Beside each wheel of a small electric pod, two short posts stand on the aluminium floor and hold the upper bolts of the plate that carries the wheel's axle; with four in a pod, 40 are needed a year. Measured from the floor under the post's axis, an M10 bolt in a sleeve of 15.9 mm outside diameter crosses it 106.6 mm up, with the back of the plate, which runs down past the floor's edge, 19.05 mm outboard of the axis and the bolt's washer 19.05 mm inboard. The wheel pushes each post inboard at the bolt with 450 N, three times that over bumps, and a cover leaves 134 mm of height for the post and the plug that closes its top, whose cap is 2.5 mm thick.

The two bolt faces are 38.1 mm apart, which is a stock square tube, so the post is a sawn length of 38.1 x 3.175 mm 6061-T6 with no machined faces. It welds to the floor along three sides of its foot, as the plate stands against the fourth.

Over a bump the bolt pushes with 1,350 N at 106.6 mm, which is 144 N m at the foot. The tube's section modulus is 4,770 mm³, so it sees 30 MPa. The three-sided weld, as thick as the wall, has about 2,300 mm³ and sees 63 MPa, still under the 110 MPa or so that 6061 keeps beside a weld.

One 16 mm hole goes through both walls and takes the sleeve with 0.1 mm to spare. The sleeve, not the tube's walls, then bears the bolt's clamping force. At 130 mm long, the post leaves 15 mm of wall above the hole and 4 mm under the cover, of which the plug's cap takes 2.5 mm.

The part in build123d (millimetres):

```python
"""Axle post."""

from build123d import *

AXLE_Z = 230
PLATE_BOLTS = [(-70.5, -84), (-70.5, 84), (60, -45), (60, 45)]
CASTOR_H = 128
CASTOR_PAD_T = 3
BASE_TUBE = (38.1, 3.175)
BEAM_T = 9.53
FLOOR_T = 4.76
RAIL_BOTTOM = CASTOR_H + CASTOR_PAD_T + BEAM_T
RAIL_TOP = RAIL_BOTTOM + BASE_TUBE[0]
FLOOR_Z = RAIL_TOP + FLOOR_T
AXLE_POST_H = 130
PLATE_SLEEVE = (15.875, 2.1, 16)


def sawn(size, wall, length, mitres=(0, 0), round_bar=False):
    """Square tube or round bar along z; a mitre tilts its end about y."""
    with BuildPart() as part:
        with BuildSketch():
            if round_bar:
                Circle(size / 2)
            else:
                Rectangle(size, size)
                Rectangle(size - 2 * wall, size - 2 * wall, mode=Mode.SUBTRACT)
        extrude(amount=length + size, both=True)
        for z, mitre, keep in zip((0, length), mitres, (Keep.TOP, Keep.BOTTOM)):
            split(bisect_by=Plane((0, 0, z), z_dir=Vector(0, 0, 1).rotate(Axis.Y, -mitre)), keep=keep)
    return part.part


AXLE_POST_HOLES = [(0, AXLE_Z + PLATE_BOLTS[-1][0] - FLOOR_Z, PLATE_SLEEVE[2])]
part = sawn(*BASE_TUBE, AXLE_POST_H)
holes = AXLE_POST_HOLES

with BuildPart() as drilled:
    add(part)
    for y, z, d in holes:
        with Locations(Location((0, y, z), (0, 90, 0))):
            Cylinder(d / 2, 60, mode=Mode.SUBTRACT)

result = drilled.part
```
